Design the front landing gear of a 31 kg vertical take-off drone, both sides together, for 60 aircraft a year. It bolts up against a flat seat under the belly. Take the middle of that seat as datum. Four M5 screws stand 10 mm fore and aft and 46 mm to each side, and the seat ends 54 mm out. Each leg must end 189 mm out, 50 mm forward and 159 mm below the seat, in a separate shoe whose sole touches the ground 192 mm out. In a hard landing one foot alone takes 460 N upward. The gear should give a little, and it is out in rain and grit.

One strip from foot to foot needs no joint between the legs, and the strip itself is the spring. I cut it flat from 6 mm 7075-T6, roll both knees, drill the four holes in a jig and paint it.

At the edge of the seat 460 N acts at 138 mm, or 63 N m. The screw holes lie just inside and leave 27 mm of the 38 mm width, which gives 162 mm³ and up to 390 MPa. The forward sweep adds 23 N m of twist, about 80 MPa of shear, for a combined 415 MPa against about 500 at yield.

The strip is flat to 81 mm from the middle, then turns down by 64 degrees. The inside radius of 48 mm is eight times the thickness, because this temper cracks in tight bends; the first ones need a check for cracks. Below the knee the moment falls toward the foot, so the leg tapers from 38 to 24 mm while it sweeps 50 mm forward.

CAD program (OpenSCAD, mm):

```openscad
// Leg bow. x runs aft, y to the right and z up from the ground; the middle of the seat lies at (424, 0, 164).

$fn = 96;
eps = 0.01;

LEG_X = 424;
LEG_Z = 164;
LEG_T = 6;
LEG_W = [38, 24];
LEG_R = 48;
LEG_ANGLE = 64;
LEG_FLAT = 81;
LEG_SHANK = 142;
LEG_SWEEP = 50;
LEG_SCREW_PITCH = 20;
LEG_SCREW_Y = 46;

LEG_KNEE = [LEG_X, LEG_FLAT, LEG_Z - LEG_T - LEG_R];  // centre of the leg's bend

root = LEG_W[0];
tip = LEG_W[1];

function bend(r, angles) = [for (a = angles) [LEG_KNEE[1] + r * sin(a), LEG_KNEE[2] + r * cos(a)]];

// flat under the seat and the bend, drawn from the side
module flat_and_bend() {
    step = LEG_ANGLE / 32;
    translate([LEG_X - root / 2, 0, 0])
        rotate([90, 0, 90])
            linear_extrude(root)
                polygon(concat(
                    [[-eps, LEG_Z - LEG_T], [-eps, LEG_Z]],
                    bend(LEG_R + LEG_T, [for (i = [0:32]) i * step]),
                    bend(LEG_R, [for (i = [32:-1:0]) i * step])
                ));
}

module shank() {
    translate(LEG_KNEE)
        rotate([-LEG_ANGLE, 0, 0])
            translate([0, 0, LEG_R])
                linear_extrude(LEG_T)
                    polygon([
                        [-root / 2, -eps],
                        [root / 2, -eps],
                        [root / 2, 0],
                        [tip / 2 - LEG_SWEEP, LEG_SHANK],
                        [-tip / 2 - LEG_SWEEP, LEG_SHANK],
                        [-root / 2, 0]
                    ]);
}

module leg() {
    difference() {
        union() {
            flat_and_bend();
            shank();
        }
        for (side = [-1, 1])
            translate([LEG_X + side * LEG_SCREW_PITCH / 2, LEG_SCREW_Y, LEG_Z - LEG_T - 1])
                cylinder(d = 5.5, h = 11);
    }
}

union() {
    leg();
    mirror([0, 1, 0]) leg();
}
```
